A pool robot has two pumps that run in turn. This flap covers the forward pump's outlet: the jet must open it, and it must fall shut when the other pump draws. There is no spring or motor. Datum is the hinge axis. The flap lies in a recess that slopes down at 46° and is 53.5 mm long, between cheeks 81 mm apart at the hinge and 80 at the foot. The outlet's slots lie 6 to 35 mm down the slope, within ±28.5 mm, and the level jet leaves them from 11 mm down. A pin comes through each cheek; its 2.6 mm neck goes 5 mm into the flap and ends in a 3.4 mm barb, 2 mm long. Two notches, 5.5 mm wide at ±22.5 mm, have their edge 3.1 mm behind the axis and 2.1 mm below it. They should stop the flap at 70°. The jet pushes with up to 3 N. It sits in full sun; 60,000 a year.

With no spring, the flap must sink by itself. ASA is slightly heavier than water and lasts in the sun, so I mould it in that, as a plate 2.5 mm thick: light enough for the jet to lift.

It is 52.5 mm long and 77.6 mm wide at the hinge, or 79.4 over the knuckles. The sides taper by 4°, so it can't jam between the cheeks. The flat underside lies on the seat and covers the slots with room to spare. At 70° it stands 24° above level, clear of the jet.

The hinge axis lies in the underside. A 9 mm knuckle at each end takes a pin in a 2.8 mm hole, and behind it a groove, open below, lets the barb spread.

Two heels behind the axis meet the notches. At worst 3 N acts 23 mm down the flap; on a lever of 3.1 mm that makes 22 N, or 11 N a heel. Each heel is 4.5 mm wide and has a gusset for it. The mould parts on the underside, and two slides form the pin holes.

The model, in build123d:

```python
"""Front flap, laid flat: y is the hinge axis, x runs down the 46° slope, and the underside lies on z = 0."""

import math
from build123d import *

FRAME_Y, CHEEK = 43.5, 3.5
FLAP_L = {-1: 52.5, 1: 36.5}
FLAP_T, FLAP_TOP_Y, FLAP_TAPER, KNUCKLE_R = 2.5, 38.8, 4, 2.7
HEEL_Y, HEEL_W, HEEL_L, HEEL_GUSSET = 22.5, 4.5, 5, 2.2
FLAP_PLAY = 0.3
FLAP_NECK, FLAP_NECK_L, FLAP_BARB = 2.6, 5, 3.4  # the pin's split end
FLAP_HUB = FRAME_Y - CHEEK - FLAP_PLAY
ENDS = SIDES = (-1, 1)  # nose and tail, left and right
HANGING = (Align.CENTER, Align.CENTER, Align.MAX)


def across(points, half, draft=0.0):
    """A side profile (x, z) drawn out to +-half; its flanks lean in toward the top by draft."""
    with BuildPart() as body:
        with BuildSketch(Plane.XZ):
            Polygon(*points, align=None)
        extrude(amount=half + 3 * bool(draft), both=True)
        if draft:
            z0, z1 = min(z for _, z in points) - 1, max(z for _, z in points) + 1
            lean = (z1 - z0) * math.tan(math.radians(draft)) / 2
            with BuildSketch(Plane.YZ):
                Polygon((-half - lean, z0), (half + lean, z0), (half - lean, z1), (-half + lean, z1), align=None)
            extrude(amount=250, both=True, mode=Mode.INTERSECT)
    return body.part


end = -1

length, catch = FLAP_L[end], FLAP_HUB - FLAP_NECK_L
tip = FLAP_TOP_Y - length * math.tan(math.radians(FLAP_TAPER))
with BuildPart() as flap:
    with BuildSketch() as outline:
        Polygon((-1.5, -FLAP_TOP_Y), (length, -tip), (length, tip), (-1.5, FLAP_TOP_Y), align=None)
        fillet(outline.vertices().group_by(Axis.X)[-1], 3.5)
    extrude(amount=FLAP_T)
    fillet([e for e in flap.edges().group_by(Axis.Z)[-1] if e.center().X > 0], 1.2)
    with Locations(*[(0, j * HEEL_Y) for j in SIDES]):  # heels: the open stop, each with a gusset under it
        add(across([(-HEEL_L, FLAP_T), (-HEEL_L, 0), (0, -HEEL_GUSSET), (3, 0), (3, FLAP_T)], HEEL_W / 2))
    for j in SIDES:
        with Locations((0, j * (FLAP_HUB - 4.5), 0)):
            Cylinder(KNUCKLE_R, 9, rotation=(90, 0, 0))
        with Locations((0, j * FLAP_HUB, 0)):
            Cylinder(FLAP_NECK / 2 + 0.1, 2 * FLAP_NECK_L, rotation=(90, 0, 0), mode=Mode.SUBTRACT)
        with Locations((0, j * (catch - 2.5), 0)):  # the pin's barb opens in a groove on the underside
            Box(2 * KNUCKLE_R + 1, 5, KNUCKLE_R + 1, align=HANGING, mode=Mode.SUBTRACT)
        with Locations((0, j * (catch - 1.4), 0)):
            Cylinder(FLAP_BARB / 2 + 0.05, 2.8, rotation=(90, 0, 0), mode=Mode.SUBTRACT)

result = flap.part
```
